- Cushions one edge face of a lithium pouch-cell stack inside a drone battery case.
- Cell face: 49 x 134.4 mm.
- Gap from cell face to case floor: 1.7 mm. The floor is flat over 48.8 mm of width; beyond that it curves up into the walls.
- The stack weighs 1.21 kg and must not rattle in flight or knock the case in a 3 g landing.
- It has to stay in place while the stack is lowered into the case.
- 40,000 a year.

A pad in a 1.7 mm gap should always be slightly squeezed, or the stack can move. I use 2 mm foam, which is pressed by 0.3 mm, or 15%. That takes up play without loading the pouch edges hard.

In a 3 g landing the stack pushes with 1.21 x 9.81 x 3 = 36 N. Over 48 x 128.4 mm that is about 6 kPa, gentle for both foam and cells.

The 48 mm width keeps the pad on the flat of the floor; at the full 49 mm its edges would climb the curve. It ends 3 mm short of the cells at each end, and its corners are rounded to 3 mm.

A plain outline in sheet foam calls for a steel-rule die. The sheet has adhesive on one side, so the pad is stuck to the stack first and goes in with it.

The model, in OpenSCAD:

```openscad
// Edge pad.

$fn = 96;

CELLS_FROM = 20;
CELLS_TO = 154.4;
CELLS_WIDTH = 49;
EDGE_FOAM = 2;

CELLS_LENGTH = CELLS_TO - CELLS_FROM;
EDGE_PAD = [CELLS_WIDTH - 1, CELLS_LENGTH - 6];
EDGE_PAD_RADIUS = 3;

module centred(width, length, r) {
    offset(r = r)
        square([width - 2 * r, length - 2 * r], center = true);
}

// Die-cut, with adhesive on one side
module foam_pad(size, r, thickness) {
    linear_extrude(height = thickness)
        centred(size[0], size[1], r);
}

foam_pad(EDGE_PAD, EDGE_PAD_RADIUS, EDGE_FOAM);
```
